- Carries braking torque, 71 N mm, from a floating friction disc to a motor shaft.
- Datum: the rear face of the shaft's bearing, with distances rearward.
- Bearing: the inner ring is 7.6 mm across; the hub rests on it and must not touch the outer ring.
- Motor cap: a 9.6 mm hole surrounds the shaft up to 3 mm.
- Shaft: 4.98 mm, with a flat 2 mm from its axis, centred at 6.35 mm.
- Fixed end plate: 12 mm hole, from 7.28 to 9.08 mm.
- Disc: from 9.08 to 12.08 mm, with a 7.15 mm square hole of 0.8 mm corner radius; both faces are recessed 0.25 mm round the hole, which so runs from 9.33 to 11.83 mm. It slides on over the hub blind, while the shaft is turned to find it. Three fixed sleeves round the disc let it lie up to 0.52 mm off centre.
- Behind the disc lies an armature that the hub must not reach.
- 3,000 rpm, dry, 5,000 a year.

Three jobs give three steps. A nose, 7.5 mm across and 4 mm long, rests on the bearing's inner ring and passes through the cap's hole. A collar of 11 mm gives the M3 set screw (11 − 5) / 2 = 3 mm of thread and still clears the end plate's hole by 0.5 mm a side. It ends at 8.7 mm, just short of the disc.

The last step is a 7 mm square, milled from a 9 mm round so that its corners clear the radii in the disc's hole. It ends at 11.5 mm, 0.58 mm before the armature. The disc has to find it blind, and a 0.8 mm chamfer is too small for that: the tip would still be 9 − 2 × 0.8 = 7.4 mm across, wider than the 7.15 mm hole, and the flats would have no lead-in for a disc that lies 0.52 mm off centre. So the chamfer is 1.5 mm: the tip is 6 mm round and enters up to (7.15 − 6) / 2 = 0.575 mm off centre. That leaves (6 − 5) / 2 = 0.5 mm of wall round the bore at the tip, and the square keeps its full corners over the first 10 − 9.33 = 0.67 mm of the disc's hole, where each of the four carries only about 71 / (4 × 2.83) = 6.3 N.

The set screw bears on the shaft's flat; 71 N mm is only about 28 N at the shaft's surface. Nose, collar and the 5 mm bore are turned in one chucking from free-cutting steel, then zinc-plated.

The part in FreeCAD (millimetres):

```python
"""Brake hub."""

import FreeCAD as App
import Part
from FreeCAD import Vector

BREAK = 0.3
SHAFT_D = 5
BRAKE_HUB_NOSE_D, BRAKE_HUB_NOSE_L, BRAKE_HUB_COLLAR_D, BRAKE_HUB_SQUARE_Z, BRAKE_HUB_L = 7.5, 4, 11, 8.7, 11.5
BRAKE_HUB_AF, BRAKE_HUB_CORNERS_D, BRAKE_HUB_CHAMFER, BRAKE_HUB_SCREW_Z = 7, 9, 1.5, (BRAKE_HUB_NOSE_L + BRAKE_HUB_SQUARE_Z) / 2

# Half section as (radius, z), with its chamfers
section = [
    (SHAFT_D / 2 + BREAK, 0),
    (BRAKE_HUB_NOSE_D / 2, 0),
    (BRAKE_HUB_NOSE_D / 2, BRAKE_HUB_NOSE_L),
    (BRAKE_HUB_COLLAR_D / 2 - BREAK, BRAKE_HUB_NOSE_L),
    (BRAKE_HUB_COLLAR_D / 2, BRAKE_HUB_NOSE_L + BREAK),
    (BRAKE_HUB_COLLAR_D / 2, BRAKE_HUB_SQUARE_Z - BREAK),
    (BRAKE_HUB_COLLAR_D / 2 - BREAK, BRAKE_HUB_SQUARE_Z),
    (BRAKE_HUB_CORNERS_D / 2, BRAKE_HUB_SQUARE_Z),
    (BRAKE_HUB_CORNERS_D / 2, BRAKE_HUB_L - BRAKE_HUB_CHAMFER),
    (BRAKE_HUB_CORNERS_D / 2 - BRAKE_HUB_CHAMFER, BRAKE_HUB_L),  # a round tip, which enters the disc's hole blind
    (SHAFT_D / 2, BRAKE_HUB_L),
    (SHAFT_D / 2, BREAK),
]
points = [Vector(r, 0, z) for r, z in section]
profile = Part.Face(Part.makePolygon(points + points[:1]))
hub = profile.revolve(Vector(0, 0, 0), Vector(0, 0, 1), 360)

# Flats of the square
around = Part.makeCylinder(BRAKE_HUB_COLLAR_D, BRAKE_HUB_L, Vector(0, 0, BRAKE_HUB_SQUARE_Z))
square = Part.makeBox(BRAKE_HUB_AF, BRAKE_HUB_AF, BRAKE_HUB_L,
                      Vector(-BRAKE_HUB_AF / 2, -BRAKE_HUB_AF / 2, BRAKE_HUB_SQUARE_Z))
hub = hub.cut(around.cut(square))

# Screw hole, from the shaft's bore out through the +Y side
screw = Part.makeCylinder(3 / 2, BRAKE_HUB_COLLAR_D, Vector(0, 0, BRAKE_HUB_SCREW_Z), Vector(0, 1, 0))
hub = hub.cut(screw)

result = hub.removeSplitter()
Part.show(result)
```
